- Collects the torque of three small planet gears and hands it to the next stage's shaft. Peak 18 N m, 748 rpm, both directions.
- Datum: the end of a 17 mm bore ball bearing on that shaft, z toward the planets.
- Shaft end: a hexagon 13.02 mm across flats, from z 0 to 8.8, with a 1.5 mm lead-in.
- Around the bearing's end lies a circlip, 21.6 mm inside and 1.2 mm thick. A fixed wall outside it ends at z 2.5, and the chamber beyond is 46 mm wide.
- Three planet pins on a 33.6 mm circle at 40°, 160° and 280°. Their ends are 5.5 mm across and 5.8 mm long; their 7 mm shoulders and the planets' washers rest at z 9.
- It must add no play, and it runs in grease.
- 500 needed a year.

At a radius of 16.8 mm, 18 N m puts 18,000 / 16.8 / 3 = 357 N on each pin. That is modest, so the room decides the shape.

A hub 19 mm across and 3 mm long passes inside the circlip and rests on the bearing's inner ring. Behind it the part widens to a 44 mm disc, 6 mm thick, with 0.5 mm to the wall and 1 mm to the chamber all round.

I broach a 13 mm hexagon through the full 9 mm. The shaft's hexagon is 0.02 mm larger, so the joint is pressed and has no play when the drive reverses. A 1.5 mm chamfer leads it on.

The pin holes are reamed to 5.47 mm, 0.03 mm tight on the pins, which are pressed home to their shoulders. About 2.5 mm of steel remains outside each hole. The material is 42CrMo4, turned; no surface here runs on another, so it needs no hardened case.

The part in CadQuery (millimetres):

```python
"""First carrier."""

import math
import cadquery as cq

TIGHT = 0.03
EDGE = 0.3
PLANETS = 3
PLANET_TURN = 40
MODULE_1 = 0.8
SUN_1 = 21
PLANET_1 = 21
ORBIT_1 = MODULE_1 * (SUN_1 + PLANET_1)
SUN_NECK_D = 19
HEX_AF = 13
HEX_PILOT = 12.5
HEX_LEAD = 1.5
SPIDER_D, SPIDER_HUB_L, SPIDER_L = 44, 3, 9  # the first carrier
PIN_1_END = 5.5

hub = cq.Workplane("XY").circle(SUN_NECK_D / 2).extrude(SPIDER_HUB_L).faces("<Z").edges().chamfer(EDGE)
flange = (
    cq.Workplane("XY", origin=(0, 0, SPIDER_HUB_L))
    .circle(SPIDER_D / 2)
    .extrude(SPIDER_L - SPIDER_HUB_L)
    .faces("|Z")
    .edges()
    .chamfer(EDGE)
)
hexagon = cq.Workplane("XY").polygon(6, HEX_AF / math.cos(math.radians(30))).extrude(SPIDER_L)

spider = (
    hub.union(flange)
    .faces("<Z")
    .workplane(origin=(0, 0, 0))
    .cskHole(HEX_PILOT, HEX_PILOT + 2 * HEX_LEAD, 90)
    .cut(hexagon)
)

# planet pins
pin_d = PIN_1_END - TIGHT
spider = (
    spider.faces(">Z")
    .workplane(origin=(0, 0, SPIDER_L))
    .polarArray(ORBIT_1 / 2, PLANET_TURN, 360, PLANETS)
    .cskHole(pin_d, pin_d + 2 * EDGE, 90)
)

result = spider
```
